The housing of a 2.2 kW fan-cooled brake motor grips the stator and joins two end shields. Measured from its front end, it holds a steel core of Ø155.2 x 105 mm from 68 mm on, tight to at least 100 °C; centres the shields' Ø158 x 6 mm spigots at 0 and 194 mm, true enough for a 0.3 mm rotor gap; takes four M6 bolts per end on Ø179, at top, bottom and sides; and carries a terminal box 97 mm above the axis, with M4 screws on 70 x 70 mm centred at 46.5 mm and leads rising through it, plus a side nameplate centred at 102 mm on M3 screws 66 mm apart, an M4 outer earth point on the same side at 46 mm, and slotted pads for feet at 65.5 and 128.5 mm. It passes on 30 Nm of braking torque and sheds an estimated 450 W into air blown along it, in wet, dusty 40 °C halls, within 120 mm of the axis sideways and below; 4,000 a year.

The housing has to hold a core tightly, shed its heat and keep two shields in line. A380 conducts heat well, and at 4,000 a year a die pays for itself by forming fins, lugs, slotted foot pads and box seat in one shot. The fins stand parallel in four banks, so that four slides can withdraw.

The stator bore is Ø155, 0.2 mm under the core. Aluminium outgrows steel by about 11 millionths per degree, so the grip lasts to 20 + 0.2 / (155 × 0.000011) = 137 °C. A 1.3 mm shoulder stops the core at 68 mm. Shrinking distorts the 4 mm wall, so the Ø158 registers are turned afterwards, true to the core's bore.

Ribs on the lugs keep the M6 nuts from turning. The box seat covers the top front lug, where no nut could be fitted, so that hole is a blind M6 thread.

The model, in CadQuery:

```python
"""Housing. Its axis is z, with the front end at z = 0; its top faces +y.

Names that end in _X count from the motor's flange face, 38 mm ahead of the housing's front end.
"""

from math import cos, radians, sin, sqrt, tan
import cadquery as cq

DRAFT = 1.5
DIE_STOCK = 0.5
FLANGE_D = 200
HOUSING_X, HOUSING_L, BARREL_R, BAND_R = 38, 194, 81.5, 84
REGISTER_D = 158
REGISTER_L = 6
LEAD_IN_D = 156
FIN_FIRST, FIN_PITCH, FIN_T, FIN_TIPS = 14.5, 10.75, 1.9, (95, 93, 90, 87, 83)
PAD_PITCH, PAD_L, PAD_T, PAD_SLOT = 63, 30, 3.5, 10
LUG_W = 18
LUG_R = 96.5
LUG_L = 11
EAR_L = 8
BOLT_R = 89.5
SEAT_X, SEAT_W, SEAT_H = 84.5, 82, 97
WINDOW_L, WINDOW_W, SEAT_PITCH, SEAT_TAP, SEAT_DRILL, TOP_TAP, SHORT_TAP = 34, 70, 70, 12, 20, 11, 9
PLATE_X = 140
PLATE_R = 96
PLATE_PITCH = 66
SPARE_X = 84
CORE_X = 106
CORE_L = 105
CORE_D = 155
QUARTERS = (0, 90, 180, 270)


def rounded(length, width, radius):
    return cq.Sketch().rect(length, width).vertices().fillet(radius)


def turned(*corners):
    """Revolves an outline of (r, z) about z."""
    return cq.Workplane("XZ").polyline(corners).close().revolve(360, (0, 0, 0), (0, 1, 0))


def tapped(holes, d, pitch, depth, drilled):
    """Blind tapped holes at the current locations."""
    thread = holes.circle(d / 2).extrude(-depth)
    return thread.union(holes.circle((d - pitch) / 2).extrude(-drilled))


def radial(angle, r, z, aside=0):
    """A plane that faces away from the axis; its x runs along the axis."""
    c, s = cos(radians(angle)), sin(radians(angle))
    return cq.Plane(origin=(r * c - aside * s, r * s + aside * c, z), xDir=(0, 0, 1), normal=(c, s, 0))


def post(plane, length, width, depth, corner=0):
    """A drafted boss whose top lies on the plane."""
    spread = 2 * depth * tan(radians(DRAFT))
    foot = cq.Sketch().rect(length + spread, width + spread)
    if corner:
        foot = foot.vertices().fillet(corner)
    return cq.Workplane(plane).workplane(offset=-depth).placeSketch(foot).extrude(depth, taper=DRAFT)


def fin(offset, tip, start, end):
    root = sqrt((BARREL_R - 2) ** 2 - offset**2)
    profile = (
        cq.Workplane("XZ")
        .moveTo(root, start)
        .bezier([(tip, start + 2), (tip, start + 22)], includeCurrent=True)
        .lineTo(tip, end - 15)
        .lineTo(tip - 3, end - 1)
        .lineTo(root, end)
        .close()
        .extrude(BARREL_R, both=True)
    )
    return post(radial(0, tip + 1, HOUSING_L / 2, offset), HOUSING_L, FIN_T, tip - root + 2).intersect(profile)


def fin_bank():
    """What one slide of the die forms: parallel fins, slotted foot pads and two lugs with nut pockets."""
    outer, top = FIN_FIRST + (len(FIN_TIPS) - 1) * FIN_PITCH, FIN_TIPS[-1] + 0.5
    pads, half = ((HOUSING_L - PAD_PITCH) / 2, (HOUSING_L + PAD_PITCH) / 2), PAD_SLOT / 2
    side = cq.Workplane("XY")
    for k, tip in enumerate(FIN_TIPS):
        side = side.union(fin(FIN_FIRST + k * FIN_PITCH, tip, 8, HOUSING_L - 6))
    for z in pads:
        side = side.union(post(radial(0, top, z, outer + 0.6), PAD_L, PAD_T, 30))
        for rib in (-8, 8):
            side = side.union(post(radial(0, top - 1.5, z + rib, outer - FIN_PITCH / 2), 2, FIN_PITCH - 1, 25))
    slot = (
        cq.Sketch()
        .polygon([(68, 0.4 - half), (85, -half), (85, half), (68, half - 0.4), (68, 0.4 - half)])
        .vertices("<X")
        .fillet(4.4)
    )
    side = side.cut(
        cq.Workplane("XZ", origin=(0, outer, 0))
        .pushPoints([(0, z) for z in pads])
        .placeSketch(slot)
        .extrude(PAD_T, both=True)
    )
    bank = side.mirror("XZ", union=True).union(fin(0, FIN_TIPS[1], 28, HOUSING_L - 28))
    for end, way in ((0, 1), (HOUSING_L, -1)):
        bank = bank.union(post(radial(0, LUG_R, end + way * (LUG_L - 1) / 2), LUG_L + 1, LUG_W, 16))
        for ear in (-7, 7):
            bank = bank.union(post(radial(0, LUG_R - 1.5, end + way * (LUG_L + EAR_L / 2), ear), EAR_L + 1, 3, 14))
    return bank


def seat_pocket():
    """The hollow under the terminal box; it leaves four screw bosses and one for the top bolt."""
    top = cq.Workplane(cq.Plane(origin=(0, SEAT_H, SEAT_X - HOUSING_X), xDir=(0, 0, 1), normal=(0, -1, 0)))
    screws = (
        top.rarray(SEAT_PITCH + 13, SEAT_PITCH + 13, 2, 2)
        .placeSketch(rounded(20, 20, 3.5))
        .extrude(28, taper=-DRAFT)
    )
    bolt = top.pushPoints([(-SEAT_W / 2, 0)]).placeSketch(rounded(21, 8.5, 3)).extrude(28, taper=-DRAFT)
    window = top.placeSketch(rounded(WINDOW_L, WINDOW_W, 5)).extrude(34, taper=DRAFT)
    return (
        top.rect(SEAT_W - 6, SEAT_W - 6)
        .extrude(28, taper=DRAFT)
        .cut(screws)
        .cut(bolt)
        .cut(cq.Workplane("XY").circle(BARREL_R - 0.5).extrude(HOUSING_L))
        .union(window)
    )


def housing_core():
    """The cast bore: two cones that meet at the stator's shoulder, stepped for the rear register."""
    front, back, mouth, r = -DIE_STOCK, HOUSING_L + DIE_STOCK, REGISTER_D / 2 - DIE_STOCK, CORE_D / 2
    return turned((0, front), (mouth, front), (r - 1.3, CORE_X - HOUSING_X),
                  (r - 0.15, HOUSING_L - REGISTER_L - 1), (mouth - 0.2, HOUSING_L - REGISTER_L), (mouth, back), (0, back))


def housing_casting():
    front, back = -DIE_STOCK, HOUSING_L + DIE_STOCK
    casting = turned((0, front), (BAND_R, front), (BAND_R, 5), (BARREL_R, 20), (BARREL_R, HOUSING_L - 20),
                     (BAND_R, HOUSING_L - 5), (BAND_R, back), (0, back))
    casting = casting.union(post(radial(90, SEAT_H, SEAT_X - HOUSING_X), SEAT_W, SEAT_W, 28, 6))
    for x, length in ((SPARE_X, 15), (PLATE_X - PLATE_PITCH / 2, 6), (PLATE_X + PLATE_PITCH / 2, 6)):
        casting = casting.union(post(radial(180, PLATE_R, x - HOUSING_X), length, 8, 16, 1.5))
    bank = fin_bank()
    for angle in QUARTERS:
        casting = casting.union(bank.rotate((0, 0, 0), (0, 0, 1), angle))
    return casting.cut(housing_core()).cut(seat_pocket())


shoulder = CORE_X - HOUSING_X
# the machined envelope, laid over the casting
envelope = cq.Workplane("XY").circle(FLANGE_D).extrude(HOUSING_L)
for end, way in ((0, 1), (HOUSING_L, -1)):
    envelope = envelope.cut(
        cq.Workplane("XY", origin=(0, 0, end)).circle(REGISTER_D / 2).extrude(way * (REGISTER_L + 1))
    )
envelope = envelope.cut(
    turned((0, shoulder), (CORE_D / 2, shoulder), (CORE_D / 2, shoulder + CORE_L), (LEAD_IN_D / 2, shoulder + CORE_L + 4),
           (LEAD_IN_D / 2, HOUSING_L), (0, HOUSING_L))
)
envelope = envelope.cut(cq.Workplane("XY").polarArray(BOLT_R, 180, 180, 3).circle(3.3).extrude(LUG_L + 1))
envelope = envelope.cut(
    cq.Workplane("XY", origin=(0, 0, HOUSING_L)).polarArray(BOLT_R, 0, 360, 4).circle(3.3).extrude(-(LUG_L + 1))
)
# blind M6 in place of a nut
top_bolt = cq.Workplane(cq.Plane(origin=(0, BOLT_R, 0), xDir=(1, 0, 0), normal=(0, 0, -1)))
envelope = envelope.cut(tapped(top_bolt, 6, 1, TOP_TAP, TOP_TAP + 2))
seat_screws = cq.Workplane(radial(90, SEAT_H, SEAT_X - HOUSING_X)).rarray(SEAT_PITCH, SEAT_PITCH, 2, 2)
envelope = envelope.cut(tapped(seat_screws, 4, 0.7, SEAT_TAP, SEAT_DRILL))
plate_screws = cq.Workplane(radial(180, PLATE_R, PLATE_X - HOUSING_X)).rarray(PLATE_PITCH, 1, 2, 1)
envelope = envelope.cut(tapped(plate_screws, 3, 0.5, SHORT_TAP, SHORT_TAP + 2))
# outer earth point
earth = cq.Workplane(radial(180, PLATE_R, SPARE_X - HOUSING_X))
envelope = envelope.cut(tapped(earth, 4, 0.7, SHORT_TAP, SHORT_TAP + 2))

result = envelope.intersect(housing_casting())
```
